Under a bottle conveyor hangs its belt drive, and this is the drive's front side plate. From the drum's axis, x along the belt and z up, it holds: the drum's bearing, 32 x 9 mm, fitted from behind, with about 450 N upward; M8 screws of two belt rollers at x ±38, z 121, the left one adjustable by 15 mm each way; a jack block on two M5 screws at x -79, z 108 and 134; a belt guard on M5 screws at (-72, 80), (59, 80) and (0, -43); and a lid over the bearing on four M4 screws on a 54 mm circle. The conveyor beam offers a slot for M6 nuts at z 158. A motor 100 mm across, with its axis at (124, 13), passes through and shifts 2 mm sideways for its belt. Its lead, 8 mm thick, runs to the left below the plate and needs a cable tie at the lower left corner. Yearly need: 40.

The bearing seat and the roller positions must agree, so one plate carries them all, milled from 6061 tooling plate in a single piece of 310 x 260 mm.

The bearing decides the thickness. A 9 mm seat and a 3 mm lip make 12 mm. The lip has a 28 mm opening and touches only the outer ring. The 450 N presses the seat with 450 / (32 x 9) = 1.6 MPa.

The left roller's screw runs in a slot 40 x 9 mm, which gives 16 mm each way. The right one has a plain 9 mm hole.

For the motor there is a window of 128 x 110 mm, with 4 mm beside the motor on the drum's side and 5 mm above and below, more than the 2 mm shift.

Three 6.6 mm holes at x -69, 56 and 181 hang the plate on the beam's slot. Jack block, guard and lid screw straight into threads in the plate. A closed slot, 7 x 28 mm, lies in the lower left corner, for the cable tie that holds the motor's lead.

CAD program (CadQuery, mm):

```python
"""Infeed front plate. The drum's axis is the z axis; y runs up, and the rear face, where the bearing goes in, lies on z = 0."""

import cadquery as cq

CLEAR = {3: 3.4, 4: 4.5, 5: 5.5, 6: 6.6, 8: 9, 16: 17}  # ISO 273 holes
LEAD_IN = 0.5
BEARING_D = 32
BEARING_W = 9
BEARING_LIP = 28
PLATE = 12
CORNER = 7
SLOT = 15
BELT_Z = 930
LONG_HOLE = 7
INFEED = 90
FLAT_BELT_T = 2
SNUB_D = 40
INFEED_Z = BELT_Z - FLAT_BELT_T - INFEED / 2
LOW_SLOT_Z = INFEED_Z - 2 * SLOT
DRIVE_X, DRIVE_Z, DRIVE_SCREWS = (735, 1045), (612, 872), (765, 890, 1015)
DRUM, INFEED_MOTOR, SNUB_X, MOTOR_WINDOW = (834, 695), (958, 708), (796, 872), (128, 110)
SNUB_Z = INFEED_Z - INFEED / 2 - FLAT_BELT_T - SNUB_D / 2
TAKE_UP = 40
JACK_X = 755
JACK_PITCH = 26
DRUM_COVER_CIRCLE = 54
TIE_SLOT = (765, 631)
NIP_SCREWS = [(762, 775), (893, 775), (834, 652)]


def about(size, middle=0):
    return middle - size / 2, middle + size / 2


def span(ends):
    return ends[1] - ends[0]


def middle(ends):
    return (ends[0] + ends[1]) / 2


def slab(xs, ys, t, radius=3):
    """A plate with round corners."""
    return (
        cq.Workplane("XY")
        .center(middle(xs), middle(ys))
        .rect(span(xs), span(ys))
        .extrude(t)
        .edges("|Z")
        .fillet(radius)
    )


def drive_spot(x, z):
    """A point of the infeed's drive plates, whose origin lies on the drum's axis."""
    return x - DRUM[0], z - DRUM[1]


# A bored H7 seat with a lead-in, and the lip behind it
bearing_bore = (
    cq.Workplane("XZ")
    .polyline([
        (0, 0),
        (BEARING_D / 2 + LEAD_IN, 0),
        (BEARING_D / 2, LEAD_IN),
        (BEARING_D / 2, BEARING_W),
        (BEARING_LIP / 2, BEARING_W),
        (BEARING_LIP / 2, PLATE),
        (0, PLATE),
    ])
    .close()
    .revolve(360, (0, 0, 0), (0, 1, 0))
)

x, y = drive_spot(*INFEED_MOTOR)
plate = (
    slab([x - DRUM[0] for x in DRIVE_X], [z - DRUM[1] for z in DRIVE_Z], PLATE)
    .cut(slab(about(TAKE_UP, SNUB_X[0] - DRUM[0]), about(CLEAR[8], SNUB_Z - DRUM[1]), PLATE, 4))
    .cut(bearing_bore)
    .cut(slab(about(MOTOR_WINDOW[0], x + 10), about(MOTOR_WINDOW[1], y), PLATE, CORNER))
    .cut(slab(about(LONG_HOLE, TIE_SLOT[0] - DRUM[0]), about(28, TIE_SLOT[1] - DRUM[1]), PLATE, 3.4))
)

result = (
    plate.faces(">Z").workplane(origin=(0, 0, PLATE)).tag("front")
    .pushPoints([drive_spot(SNUB_X[1], SNUB_Z)])
    .hole(CLEAR[8])
    .workplaneFromTagged("front")
    .pushPoints([drive_spot(x, LOW_SLOT_Z) for x in DRIVE_SCREWS])
    .hole(CLEAR[6])
    .workplaneFromTagged("front")
    .pushPoints([drive_spot(JACK_X, z) for z in about(JACK_PITCH, SNUB_Z)])
    .hole(5)
    .workplaneFromTagged("front")
    .pushPoints([drive_spot(x, z) for x, z in NIP_SCREWS])
    .hole(5)
    .workplaneFromTagged("front")
    .polarArray(DRUM_COVER_CIRCLE / 2, 0, 360, 4)
    .hole(4)
)
```
